The left side of a sliding cargo tray holds the load in, takes lashings and carries one end of a pull bar. Sizes in mm are from the tray's middle line (outward), its rear end (forward) and the top of the brackets (up).
- Wheel arches stand 550 out from 630 forward. Behind them, 640 is free.
- Brackets lie under the deck's edge, with M6 screws at 572 out, 103 and 376 forward, and at 505 out, 670, 940 and 1210 forward. They may be 2 out of place. The deck starts 2 up.
- The pull bar's end plate lies against a face 600 out, with M6 screws 34 forward, 15 and 36 down. It brings 200 N in any direction, acting at the bar's axis, 78 behind the rear end and 39 down.
- The rear panel's inner face is 2 forward; M6 screw 580 out, 29 down.
- The front wall's flange wraps a face 520 out; M6 screws 1257 forward, 41 and 81 up.
- At least eight lashing points for 25 mm webbing, 100 N each.
- 1,000 a year.

Three straight facets follow the bed: 600 mm out to 420 forward, a flare, then 520 mm out from 650. At the arches' start the wall is 23 mm clear. One 2 mm mild steel blank is laser cut, bent and powder coated.

Each facet has a 45 mm foot under the deck. The front and rear feet lie on the brackets, so the deck screws hold the wall too. Gaps between the feet let the facets bend. The 10 mm holes absorb the brackets' 2 mm of error.

The pull bar's screws lie below the foot. There the wall continues downward as a 48 mm wide ear, so that pulling and lifting loads stay in the sheet's own plane. The ear turns inward as a tab for the rear panel. Sideways loads bend it, and have to be tested.

The wall is 100 mm high, sloping down at the rear. Eleven slots of 30 × 15 mm take the webbing; the 4.5 mm strip above each sees about 125 MPa when 100 N pulls inward at its middle. Six slanted windows remove about 0.25 kg.

The model, in CadQuery:

```python
"""Left wall."""

from math import atan2, degrees, hypot, radians, tan
import cadquery as cq

WALL_T = 2
M6_CLEAR = 6.6
M6_CLOSE = 6.3
M6_FLOAT = 10  # holes under the deck, over flange nuts: they take up 2 mm of the welded frame's error each way
LENGTH, FRONT_X, REAR_X = 1270, 520, 600
FLARE_REAR_Y, FLARE_FRONT_Y = 420, 650
DECK_Z = 83
BEARER_YS = [103 + 273 * i for i in range(5)]
WALL_H = 100
WALL_FOOT = 45
WALL_Z = DECK_Z - WALL_T
WALL_END = LENGTH - 2 * WALL_T - 0.5
NOSE_H, NOSE_LEN, NOSE_R, NOSE_BLEND = 50, 150, 35, 60
WINDOW, WINDOW_Z = (75, 36, 20), 48  # base, height, slant
WINDOWS_AT = ((164, 308), (116,), (112, 282, 452))  # along the rear, flared and front facets
STRAP_W, STRAP_H, STRAP_R, STRAP_Z, STRAP_PITCH = 30, 15, 6, 88, 93
STRAPS_AT = ((185, 3), (75, 2), (76, 6))  # first slot and number on each facet
CORNER_SCREW_Y, CORNER_SCREW_ZS = 1257, (41, 81)
RELIEF_W, RELIEF_R = 6, 2  # between the feet
EAR_END, EAR_R, TAB_W, TAB_TOP = 48, 30, 37, 74  # behind end plate and fascia
DECK_SCREW_PITCH = 290
NARROW_SCREW_X, NARROW_SCREW_YS = 505, (670, 940, 1210)
WIDE_SCREW_X, WIDE_SCREW_YS = 572, BEARER_YS[:2]
FASCIA_BOTTOM = 18
FASCIA_SCREW_X, FASCIA_SCREW_Z = 2 * DECK_SCREW_PITCH, 52
END_SCREW_Y, END_SCREW_ZS = 34, (45, 66)
Z = cq.Vector(0, 0, 1)
NARROW_SCREWS = [(NARROW_SCREW_X, y) for y in NARROW_SCREW_YS]
WIDE_SCREWS = [(WIDE_SCREW_X, y) for y in WIDE_SCREW_YS]


def rounded(*corners):
    """A polygon from (u, v, corner radius)."""
    points = [c[:2] for c in corners]
    shape = cq.Sketch().polygon([*points, points[0]])
    for u, v, radius in corners:
        if radius:
            shape = shape.reset().vertices(cq.selectors.NearestToPointSelector((u, v, 0))).fillet(radius)
    return shape.reset()


def folded(t, r, *line):
    """Section of a sheet t thick that lies left of a line, with bends of inner radius r."""
    lefts = [Z.cross(cq.Vector(*b) - cq.Vector(*a)).normalized() for a, b in zip(line, line[1:])]
    face, back = [], []
    for point, a, b in zip(line, [lefts[0], *lefts], [*lefts, lefts[-1]]):
        turn, behind = a.cross(b).z, cq.Vector(*point) + (a + b) * (t / (1 + a.dot(b)))
        radii = (0, 0) if a == b else (r + t, r) if turn > 0 else (r, r + t)
        face.append((*point, radii[0]))
        back.insert(0, (behind.x, behind.y, radii[1]))
    return rounded(*face, *back)


def window(base, height, slant):
    """A slanted window about its middle."""
    u, lean, v = base / 2, height / 2 / tan(radians(slant)), height / 2
    return rounded((-u - lean, -v, 3), (u - lean, -v, 10), (u + lean, v, 3), (lean - u, v, 10))


def make_right_wall():
    """Its origin is on the tray's middle line, at the rear end, level with the underside of its foot."""
    plan = [(REAR_X, 0), (REAR_X, FLARE_REAR_Y), (FRONT_X, FLARE_FRONT_Y), (FRONT_X, WALL_END)]
    facets = [cq.Plane((*a, 0), (b[0] - a[0], b[1] - a[1], 0), (b[1] - a[1], a[0] - b[0], 0)) for a, b in zip(plan, plan[1:])]
    lengths = [hypot(b[0] - a[0], b[1] - a[1]) for a, b in zip(plan, plan[1:])]
    flare = degrees(atan2(REAR_X - FRONT_X, FLARE_FRONT_Y - FLARE_REAR_Y))
    root, relief = 2.25 * WALL_T + RELIEF_R, RELIEF_W / 2
    tab_end, ear_bottom, step = 3.5 * WALL_T, FASCIA_BOTTOM - WALL_Z, TAB_TOP - WALL_Z + relief

    part = cq.Workplane("XY", origin=(0, 0, root)).placeSketch(folded(WALL_T, WALL_T, *plan)).extrude(WALL_H - root)

    # a foot under each facet, mitred where two close on each other
    foot = folded(WALL_T, WALL_T, (-WALL_FOOT, 0), (0, 0), (0, root))
    for facet, start, end in zip(facets, (EAR_END + RELIEF_W, relief, relief), (lengths[0] - relief, lengths[1] - relief, lengths[2])):
        section = cq.Plane(facet.origin + facet.xDir * start, facet.zDir, facet.xDir * -1)
        part = part.union(cq.Workplane(section).placeSketch(foot).extrude(start - end))
    part = part.cut(
        cq.Workplane("XY")
        .box(4 * WALL_FOOT, 4, 2 * WALL_T)
        .rotate((0, 0, 0), (0, 0, 1), flare / 2)
        .translate((*plan[1], 0))
    )

    # the ear takes the pull bar's loads in the wall's own plane; its tab carries the fascia
    ear = rounded((0, root, 0), (0, step, 0), (tab_end, step, 0), (tab_end, ear_bottom, 0), (EAR_END, ear_bottom, EAR_R), (EAR_END, root, 0))
    part = part.union(cq.Workplane(facets[0]).placeSketch(ear).extrude(-WALL_T))
    tab = folded(WALL_T, WALL_T, (REAR_X - TAB_W, WALL_T), (REAR_X, WALL_T), (REAR_X, tab_end))
    part = part.union(cq.Workplane("XY", origin=(0, 0, ear_bottom)).placeSketch(tab).extrude(TAB_TOP - FASCIA_BOTTOM))
    part = part.edges().filter(lambda e: abs(e.Center().z - root) + abs(e.Length() - WALL_T) < 1e-3).fillet(RELIEF_R)

    nose = rounded((0, 2 * root, 0), (0, NOSE_H, NOSE_R), (NOSE_LEN, WALL_H, NOSE_BLEND), (2 * NOSE_LEN, WALL_H, 0), (2 * NOSE_LEN, 2 * WALL_H, 0), (-10, 2 * WALL_H, 0), (-10, 2 * root, 0))
    part = part.cut(cq.Workplane(facets[0]).placeSketch(nose).extrude(-WALL_T))

    strap = cq.Sketch().rect(STRAP_W, STRAP_H).vertices().fillet(STRAP_R).reset()
    for facet, windows, (first, count) in zip(facets, WINDOWS_AT, STRAPS_AT):
        part = part.cut(
            cq.Workplane(facet)
            .pushPoints([(u, WINDOW_Z) for u in windows])
            .placeSketch(window(*WINDOW))
            .extrude(-WALL_T)
        )
        part = part.cut(
            cq.Workplane(facet)
            .pushPoints([(first + i * STRAP_PITCH, STRAP_Z) for i in range(count)])
            .placeSketch(strap)
            .extrude(-WALL_T)
        )

    deck_holes = cq.Workplane("XY").pushPoints(NARROW_SCREWS + WIDE_SCREWS).circle(M6_FLOAT / 2).extrude(WALL_T)
    end_holes = (
        cq.Workplane("YZ", origin=(REAR_X, 0, 0))
        .pushPoints([(END_SCREW_Y, z - WALL_Z) for z in END_SCREW_ZS])
        .circle(M6_CLOSE / 2)
        .extrude(-WALL_T)
    )
    corner_holes = (
        cq.Workplane("YZ", origin=(FRONT_X, 0, 0))
        .pushPoints([(CORNER_SCREW_Y, z) for z in CORNER_SCREW_ZS])
        .circle(M6_CLEAR / 2)
        .extrude(-WALL_T)
    )
    fascia_hole = (
        cq.Workplane("XZ", origin=(0, WALL_T, 0))
        .pushPoints([(FASCIA_SCREW_X, FASCIA_SCREW_Z - WALL_Z)])
        .circle(M6_CLEAR / 2)
        .extrude(-WALL_T)
    )
    return part.cut(deck_holes).cut(end_holes).cut(corner_holes).cut(fascia_hole)


result = make_right_wall().mirror("YZ")
```
